- Carries two track rollers, one at each end, on a carriage that runs up and down inside a mast.
- Datum: the carriage's middle plane.
- Carriage: two plates, each from 8 to 18 mm off the middle, with 18 mm bores reamed in line.
- Rollers: ball bearings, 15 mm bore, 40 mm outside, 15.9 mm wide, inner ring 21.4 mm outside. Inner faces 25 mm off the middle.
- Mast walls: 44 mm off the middle on each side.
- The axle does not turn. It goes in from one side, before the rollers.
- Load: 1.9 kN across the axle at each roller, both the same way, when the lifter's overload cut-out acts.
- Dry, indoors.
- Two in each lifter, 1,600 a year.

One straight axle through both plates keeps the two rollers in line. The middle is 18.04 mm, a press fit in the bores, and the ends are 15.01 mm, a snug fit in the rollers. The ends are smaller than the bores, so they lead the axle in, and the middle is pressed through the first plate into the second.

The step between the two sizes, 25 mm off the middle, is the shoulder that each inner ring seats on. At 17.5 mm it touches the inner ring only. The axle is 81.8 mm long, flush with the rollers' outer faces and 3.1 mm short of the walls.

1.9 kN acts 15 mm outside the plate, which gives 28 N m and 49 MPa in the 18 mm section. At the shoulder it is 15 N m and 46 MPa, so the two sections are evenly used. The axle is C45, turned from both ends. The three seats are ground, because the fits are hundredths of a millimetre, and it is blackened.

The model, in FreeCAD:

```python
"""Axle."""

import FreeCAD as App
import Part
from FreeCAD import Vector

SNUG = 0.01
PRESS = 0.04
AXLE_D, AXLE_Y, ROLLER = 18, 25, (15, 40, 15.9)  # LR5202 track roller


def both(half):
    """The whole outline from its half."""
    return [*half, *[(u, -v) for u, v in reversed(half) if v]]


def turned(profile):
    """A solid of revolution about z from (diameter, z) corners."""
    points = [Vector(d / 2, 0, z) for d, z in profile]
    face = Part.Face(Part.makePolygon([*points, points[0]]))
    return face.revolve(Vector(0, 0, 0), Vector(0, 0, 1), 360)


AXLE_HALF = AXLE_Y + ROLLER[2]
AXLE_PROFILE = both([
    (0, -AXLE_HALF),
    (ROLLER[0] - 1, -AXLE_HALF),
    (ROLLER[0] + SNUG, 0.5 - AXLE_HALF),
    (ROLLER[0] + SNUG, -AXLE_Y),
    (AXLE_D - 0.5, -AXLE_Y),
    (AXLE_D + PRESS, 1 - AXLE_Y),
])

result = turned(AXLE_PROFILE)
Part.show(result)
```
